Two of these feet, front and back, carry a transformer of about 18 kg on a flat chassis floor and help to clamp its core. Heights are from the floor, widths from the core's centreline, depths outward from the core face.

The core is 192 mm wide, and its lower yoke spans heights of 1.5 to 33.5 mm. The coil overhangs the foot from 34.5 mm up. Two M6 core bolts in insulating sleeves of 8 mm outside diameter pass through at ±80 mm, 17.5 mm high. Two M6 floor studs with 12 mm washers stand at ±68 mm, 17 mm deep. The core's thickness varies by a few 0.5 mm sheets, which shifts its faces against the studs. The floor is free to 29 mm deep and ±100 mm wide.

If the unit is laid on its front or back, the transformer's weight, acting 81.5 mm up, lifts one foot: 177 N x 81.5 / 66 mm of core thickness = 219 N. Nothing may flake off in clean indoor air. The shop makes 200 a year, with little money for tooling.

The foot has to join a vertical core face to a flat floor, so it is an angle: 2 mm steel DC01, laser-cut and bent once, which needs no die. Black paint keeps rust from forming and shedding.

It is 192 mm long, the full width of the core, so it clamps the yoke from end to end. The upright leg is 31 mm high. It covers most of the yoke and stops 3.5 mm below the coil. Its 8.3 mm holes pass the 8 mm sleeves.

The stud holes are slots of 10 x 7 mm, long in the direction of the core's thickness. They let the foot move 2 mm either way on an M6 stud. The flat leg is 25 mm deep because the stud's 17 mm, the washer's 6 mm radius and that 2 mm shift add up to 25, so the washer never hangs over the edge.

When one foot is lifted, 219 N acts about 10 mm from the washers' edges. If only 20 mm of sheet bends at each stud, stress is 2,190 / (2 x 20 x 2² / 6) = 82 MPa, against a yield of at least 140 MPa.

The part in CadQuery (millimetres):

```python
"""Foot angle."""

import cadquery as cq

CHASSIS_T = 2.5  # sheet and inside bend radius
TONGUE = 64
LEG = TONGUE / 2
CORE_W = 6 * LEG
CORE_H = 5 * LEG
CORE_Z = 84
BOLT_X, BOLT_Z = (CORE_W - LEG) / 2, (CORE_H - LEG) / 2
BOLT_HOLE = 8.3
ANGLE_T, ANGLE_H = 2, 31  # sheet and inside bend radius; height of the foot
FOOT_W, FOOT_SLOT, FOOT_HOLE_Y, FOOT_PITCH = 25, (10, 7), 17, 136  # slots take up the scatter of the stack


def angle(width, height, bolt_z):
    """A steel angle along x with its heel at the origin, flat leg toward +y, and the core bolts' holes in the upright leg."""
    bar = (
        cq.Workplane("YZ")
        .moveTo(2 * ANGLE_T, 0)
        .lineTo(width, 0)
        .lineTo(width, ANGLE_T)
        .lineTo(2 * ANGLE_T, ANGLE_T)
        .tangentArcPoint((ANGLE_T, 2 * ANGLE_T), relative=False)
        .lineTo(ANGLE_T, height)
        .lineTo(0, height)
        .lineTo(0, 2 * ANGLE_T)
        .tangentArcPoint((2 * ANGLE_T, 0), relative=False)
        .close()
        .extrude(CORE_W / 2, both=True)
    )
    bar = bar.edges("(|Z and >Y) or (|Y and >Z)").fillet(2)
    return (
        bar.copyWorkplane(cq.Workplane("XZ"))
        .pushPoints([(-BOLT_X, bolt_z), (BOLT_X, bolt_z)])
        .circle(BOLT_HOLE / 2)
        .cutBlind(-ANGLE_T)
    )


blank = angle(FOOT_W, ANGLE_H, CORE_Z - BOLT_Z - CHASSIS_T)
foot = (
    blank.copyWorkplane(cq.Workplane("XY"))
    .pushPoints([(-FOOT_PITCH / 2, FOOT_HOLE_Y), (FOOT_PITCH / 2, FOOT_HOLE_Y)])
    .slot2D(*FOOT_SLOT, angle=90)
    .cutBlind(ANGLE_T)
)

result = foot
```
